Three upright axes of a walking robot, two hips and the waist, each turn on a spindle that must slide into its bearings by hand. Let z run up from the lower face of its gear wheel. Below z 0 the wheel is screwed to a block with a 14 mm centring bore and four M5 screws on a 36 mm circle. An 18-tooth pinion, module 1, drives the wheel at 42 mm centre distance and covers z 1 to 10.5. Two 6904 bearings (20 × 37 × 9) sit at z 12 to 21 and 55 to 64, with a sleeve between their inner rings; an M20 × 1 slotted nut, 9.6 mm high, clamps the stack from above. A sensor reads a 6 mm magnet whose lower face lies at z 76.5. The worst loads are 20 N m of drive torque and 75 N m of tilting. Three a year.

At 42 mm centres the wheel has 66 teeth. I make wheel and shaft in one piece of C45, so no joint between them has to carry the tilting moment.

Tilting sets the shaft: 75 N m / (π × 20³ / 32) = 96 MPa at 20 mm, and 75 N m / 43 mm = 1.7 kN on each bearing. Both seats are ground 0.02 mm under size, so the spindle slides in, and the shank between them is relieved. A shoulder at z 12 stops the lower ring; the nut then clamps everything against it.

The drive torque puts 20 N m / 33 mm = 606 N on about 9 mm of tooth, roughly 1,000 MPa of contact pressure. Soft C45 would dent, so the teeth are induction hardened before the seats are ground.

The wheel is 10 mm thick and tapped for the M5 screws, with a 3 mm pilot below. The top ends in a small spigot with a shallow recess that centres the magnet.

The model, in CadQuery:

```python
"""Yaw spindle."""

import math
import cadquery as cq

LEAD_IN = 0.5
PLAY = 0.05
SLIDE = 0.02
SPINDLE_BORE, SPINDLE_WIDTH, SPINDLE_RING = 20, 9, 25.4  # ring: outside of the inner ring
MAGNET_D = 6
MODULE = 1
WHEEL_TEETH = 66
WHEEL_T = 10
BACKLASH = 0.06
WHEEL_PCD = 36
WHEEL_PILOT = 14
WHEEL_PILOT_L = 3
SHELF_Z = 12
TOWER_BEARING = 55
TOWER_TOP = TOWER_BEARING + SPINDLE_WIDTH
SENSOR_STANDOFF = 12
YAW_MAGNET = TOWER_TOP + SENSOR_STANDOFF + 0.5  # the magnet's lower face, 0.5 deep in the steel spigot; its top lies 1 under the sensor
SEAT_RELIEF = 0.2


def polar(r, angle):
    return r * math.cos(math.radians(angle)), r * math.sin(math.radians(angle))


def gear(module, teeth, thickness):
    """A wheel with involute teeth of 20 degrees; tooth 0 lies on +x."""
    r, alpha = module * teeth / 2, math.radians(20)
    base, tip, root = r * math.cos(alpha), r + module, r - 1.25 * module

    def involute(q):
        a = math.acos(min(base / q, 1))
        return math.tan(a) - a

    def half(q):
        return math.degrees((math.pi * module - BACKLASH) / (4 * r) + involute(r) - involute(q))

    low, gap = root + 0.3 * module, 180 / teeth
    foot = half(low) + math.degrees(0.2 * module / root)
    outline = cq.Workplane("XY").moveTo(*polar(root, -gap))
    for k in range(teeth):
        mid = 360 * k / teeth
        outline = (
            outline.lineTo(*polar(root, mid - foot))
            .lineTo(*polar(low, mid - half(low)))
            .threePointArc(polar(r, mid - half(r)), polar(tip, mid - half(tip)))
            .threePointArc(polar(tip, mid), polar(tip, mid + half(tip)))
            .threePointArc(polar(r, mid + half(r)), polar(low, mid + half(low)))
            .lineTo(*polar(root, mid + foot))
        )
        if k < teeth - 1:
            outline = outline.lineTo(*polar(root, mid + gap))
    return outline.close().extrude(thickness)


def wheel_profile():
    """The start of a geared spindle's half section: the pilot, up through the wheel."""
    pilot = (WHEEL_PILOT - PLAY) / 2
    return [(0, -WHEEL_PILOT_L), (pilot - LEAD_IN, -WHEEL_PILOT_L), (pilot, LEAD_IN - WHEEL_PILOT_L), (pilot, WHEEL_T)]


def spindle_seats(fit, far):
    """The half section of a geared spindle up to its far bearing, which slides; fit: of the bearing at the wheel. The shank between them is relieved."""
    r, shoulder, near = SPINDLE_BORE / 2, SPINDLE_RING / 2 - 0.4, SHELF_Z + SPINDLE_WIDTH
    return [
        *wheel_profile(),
        (shoulder, WHEEL_T),
        (shoulder, SHELF_Z),
        (r + fit / 2, SHELF_Z),
        (r + fit / 2, near - LEAD_IN),
        (r - SEAT_RELIEF, near + LEAD_IN),
        (r - SEAT_RELIEF, far - 2 * LEAD_IN),
        (r - SLIDE / 2, far),
    ]


def yaw_spindle_profile():
    r, nut, end = (SPINDLE_BORE - SLIDE) / 2, TOWER_TOP, YAW_MAGNET - 1.5
    socket = MAGNET_D + 0.1
    return [
        *spindle_seats(-SLIDE, TOWER_BEARING),
        (r, nut - 1),
        (9.2, nut - 1),
        (9.2, nut + 1),
        (r, nut + 1),
        (r, end - 0.8),
        (9.2, end),
        (5, end),
        (5, YAW_MAGNET + LEAD_IN),
        (socket / 2, YAW_MAGNET + LEAD_IN),
        (socket / 2, YAW_MAGNET),
        (0, YAW_MAGNET),
    ]


wheel = (
    gear(MODULE, WHEEL_TEETH, WHEEL_T)
    .faces(">Z")
    .workplane(origin=(0, 0, WHEEL_T))
    .polarArray(WHEEL_PCD / 2, 45, 360, 4)
    .hole(5)
)

shaft = cq.Workplane("XZ").polyline(yaw_spindle_profile()).close().revolve(360, (0, 0, 0), (0, 1, 0))

result = wheel.union(shaft)
```
